- Main structure of a palm-sized quadcopter: it carries four motors and guards their propellers.
- Datum: craft centre, underside of the guards at z = 0, nose to -y.
- Motors hang at x, y = ±33.6, faces at z = 15. Each has four M2 threads, 2 deep, evenly spaced on a 9 mm circle, for M2 × 5 screws with 3.5 mm heads. The shaft end is flush with the face and must not rub.
- Propellers: 51.2 mm across, three blades, tips between z = 3 and 5.
- A core 4.8 high is bonded in from below. Its outline is four arcs of radius 28.75 about the motor axes, closed by straight ends 42 from centre.
- Each guard takes a bonded strip, 1.2 thick and 3.8 high, inner radius 27.25, from z = 1.1, over the outward 206° plus round ends 1.9 long.
- Battery ties, 2.5 wide, cross the gaps between guards at y = ±25.5. The core has a tie bar across each of these gaps, 1.6 wide and as high as the core.
- Loads: 1.2 N thrust per motor; 30 N knock on the rim.
- Fits a 140 mm square; 50 a year.

The rim knock governs, since thrust is only 1.2 N a motor. PA12 powder printing builds the arches without supports or weak layers, and laid flat it puts all four motor seats in one layer.

Each ring has a 54.5 mm bore, leaving about 1.6 mm at the blade tips, and a 2.5 mm wall, 6 mm high. The strip's groove leaves 1.2 mm of PA12 outside it. Bridges 4.2 mm wide tie neighbouring rings. The core's recess thins them to 3 mm, and the rings to 1.3 mm inboard, but stops below the ring's top, so a ledge locates the core.

Five struts, 3 mm wide, arch from each ring to a 4 mm pad. They sit 5.5 mm off centre, so a blade passes under each one gradually. Screw heads sink 1 mm, which leaves 3 mm of pad and lets an M2 × 5 fill the motor's 2 mm thread. A 3.6 mm centre hole clears the shaft.

Caps 1 mm high bridge the gaps at y = ±25.5, so the battery ties pull on the frame itself.

The part in build123d (millimetres):

```python
"""Guard frame."""

import functools
import math
from build123d import *

WHEELBASE = 95
MOTOR_XY = WHEELBASE / 2 / math.sqrt(2)
M2_CLEAR = 2.4
PRINT_PLAY = 0.2
RING_RI, RING_RO, RING_H, RING_CHAMFER = 27.25, 29.75, 6, 0.6
DOME_FLAT_R, DOME_SPRING = 7.5, 5  # the struts are what five windows leave of an elliptical dome
PAD_TOP, PAD_T = 19, 4
STRUTS, STRUT_W, STRUT_OFFSET = 5, 3, 5.5
STRUT_FOOT_R, STRUT_ROOT_R, STRUT_EDGE_R = 4, 1, 0.7
MOTOR_PCD, MOTOR_TURN = 9, 10  # 4 x M2 on 9 mm
PAD_RELIEF_D, PAD_SINK_D, PAD_SINK = 3.6, 3.9, 1  # the sinks are 0.4 wider than the screw heads, for the printer's tolerance
BRIDGE_IN, BRIDGE_OUT, BRIDGE_H, BRIDGE_SLOT_R, BRIDGE_BLEND_R, BRIDGE_EDGE_R = 41, 45.2, 5.4, 2.4, 7, 0.6
BAND_T, BAND_Z, BAND_H, BAND_ARC = 1.2, 1.1, 3.8, 206
BAR_Y, BAR_W, BAR_CAP_H = 25.5, 1.6, 1
GLUE_LINE = 0.1  # behind the bands
LINER_T = 1.2
LINER_H = 4.8


def polar(r, degrees):
    return r * math.cos(math.radians(degrees)), r * math.sin(math.radians(degrees))


def creases(part, above):
    """The sharp edges of a part above a height."""
    sharp = []
    for edge in part.edges():
        middle = edge @ 0.5
        faces = [f for f in part.faces() if any(edge.is_same(e) for e in f.edges())] if middle.Z > above else []
        if len(faces) == 2 and faces[0].normal_at(middle).dot(faces[1].normal_at(middle)) < 0.9:
            sharp.append(edge)
    return sharp


def strut_window():
    """The opening between the strut that runs toward +y and its clockwise neighbour, rounded where they stand on the ring."""
    step, reach = math.radians(360 / STRUTS), 1.5 * RING_RO
    x = STRUT_OFFSET + STRUT_W / 2
    y = (x * math.cos(step) - (STRUT_OFFSET - STRUT_W / 2)) / math.sin(step)
    with BuildPart() as window:
        with BuildSketch(Plane.XY.offset(RING_H)):
            Polygon((x, y), (x + reach * math.sin(step), y + reach * math.cos(step)), (x, y + reach), align=None)
        extrude(amount=PAD_TOP)
        fillet(window.edges().group_by(Axis.Z)[0].sort_by_distance((x, y, RING_H))[:2], STRUT_FOOT_R)
        with BuildSketch() as plan:
            Polygon((x, y), (x + 2 * reach * math.sin(step), y + 2 * reach * math.cos(step)), (x, y + 2 * reach), align=None)
            fillet(plan.vertices().sort_by_distance((x, y, 0))[0], STRUT_ROOT_R)
        extrude(amount=2 * PAD_TOP, mode=Mode.INTERSECT)
    return window.part


@functools.cache
def dome():
    """The front left ring with its five arched struts and its motor pad."""
    window = strut_window()
    with BuildPart() as guard:
        with BuildSketch(Plane.XZ):
            with BuildLine():
                Polyline((DOME_FLAT_R, PAD_TOP), (0, PAD_TOP), (0, PAD_TOP - PAD_T), (DOME_FLAT_R, PAD_TOP - PAD_T))
                EllipticalCenterArc((DOME_FLAT_R, DOME_SPRING), RING_RI - DOME_FLAT_R, PAD_TOP - PAD_T - DOME_SPRING, start_angle=0, arc_size=90)
                Polyline((RING_RI, DOME_SPRING), (RING_RI, 0), (RING_RO - RING_CHAMFER, 0), (RING_RO, RING_CHAMFER), (RING_RO, DOME_SPRING))
                EllipticalCenterArc((DOME_FLAT_R, DOME_SPRING), RING_RO - DOME_FLAT_R, PAD_TOP - DOME_SPRING, start_angle=0, arc_size=90)
            make_face()
        revolve(axis=Axis.Z)
        with PolarLocations(0, STRUTS):
            add(window, mode=Mode.SUBTRACT)
        fillet(creases(guard.part, RING_H - 0.01), STRUT_EDGE_R)
        with Locations((0, 0, PAD_TOP)):
            Hole(PAD_RELIEF_D / 2)
            with PolarLocations(MOTOR_PCD / 2, 4, MOTOR_TURN):
                CounterBoreHole(M2_CLEAR / 2, PAD_SINK_D / 2, PAD_SINK)
    return guard.part


def band(facing, play=0.0):
    """The stiff strip with round ends that lines a ring's outer half, or with play its groove."""
    inner, outer, half, middle = RING_RI - play, RING_RI + BAND_T + (GLUE_LINE if play else 0), BAND_H / 2 + play, BAND_Z + BAND_H / 2
    ends = (facing - BAND_ARC / 2, facing + BAND_ARC / 2)
    with BuildPart() as strip:
        with BuildSketch(Plane.XZ.rotated((0, 0, ends[0]))):
            Polygon((RING_RI - 2, middle - half), (RING_RO, middle - half), (RING_RO, middle + half), (RING_RI - 2, middle + half), align=None)
        revolve(axis=Axis.Z, revolution_arc=BAND_ARC)
        for end in ends:
            with BuildSketch(Plane((*polar(RING_RI - 1, end), middle), z_dir=(*polar(1, end), 0))):
                RectangleRounded(2 * half, 2 * half, half - 0.2)
            extrude(amount=RING_RO - RING_RI)
        with BuildSketch():
            Circle(outer)
            Circle(inner, mode=Mode.SUBTRACT)
        extrude(amount=RING_H, mode=Mode.INTERSECT)
    return strip.part


def well(grow):
    """The cross-shaped opening between the four rings and their bridges, grown by a wall."""
    with BuildSketch() as plan:
        Rectangle(2 * (BRIDGE_IN + grow), 2 * (BRIDGE_IN + grow))
        with GridLocations(2 * MOTOR_XY, 2 * MOTOR_XY, 2, 2):
            Circle(RING_RO - grow, mode=Mode.SUBTRACT)
        fillet(plan.vertices().filter_by(lambda v: max(abs(v.X), abs(v.Y)) > BRIDGE_IN - 1), BRIDGE_SLOT_R + grow)
    return plan.sketch


def bridge():
    """The tie between the two front rings; its blends sink a little into them."""
    skin, anchor = RING_RO - 0.15, RING_RI + BAND_T + 0.3
    with BuildPart() as tie:
        with BuildSketch() as plan:
            with Locations((0, -(BRIDGE_IN + BRIDGE_OUT) / 2)):
                Rectangle(MOTOR_XY, BRIDGE_OUT - BRIDGE_IN)
            with Locations((-MOTOR_XY, -MOTOR_XY), (MOTOR_XY, -MOTOR_XY)):
                Circle(skin)
            fillet(plan.vertices().filter_by(lambda v: abs(v.Y + BRIDGE_OUT) < 0.01), BRIDGE_BLEND_R)
            fillet(plan.vertices().filter_by(lambda v: abs(v.Y + BRIDGE_IN) < 0.01), BRIDGE_SLOT_R)
        extrude(amount=BRIDGE_H)
        fillet(tie.edges().group_by(Axis.Z)[-1], BRIDGE_EDGE_R)
        chamfer(tie.edges().group_by(Axis.Z)[0], RING_CHAMFER)
        with BuildSketch():
            with Locations((0, -BRIDGE_OUT)):
                Rectangle(MOTOR_XY, 2 * (BRIDGE_OUT - MOTOR_XY - 2))
            with Locations((-MOTOR_XY, -MOTOR_XY), (MOTOR_XY, -MOTOR_XY)):
                Circle(anchor, mode=Mode.SUBTRACT)
        extrude(amount=RING_H, mode=Mode.INTERSECT)
    return tie.part


guard, groove, tie, rebate = dome(), band(225, PRINT_PLAY), bridge(), well(LINER_T)
with BuildPart() as frame:
    with Locations((-MOTOR_XY, -MOTOR_XY)):
        add(guard)
        add(groove, mode=Mode.SUBTRACT)
    mirror(about=Plane.YZ)
    mirror(about=Plane.XZ)
    with PolarLocations(0, 4):
        add(tie)
    with BuildSketch(Plane.XY.offset(LINER_H)):  # caps on the core's two tie bars
        with GridLocations(0, 2 * BAR_Y, 1, 2):
            Rectangle(2 * (MOTOR_XY - RING_RI) + 1, BAR_W)
    extrude(amount=BAR_CAP_H)
    extrude(rebate, amount=LINER_H, mode=Mode.SUBTRACT)

result = frame.part
```
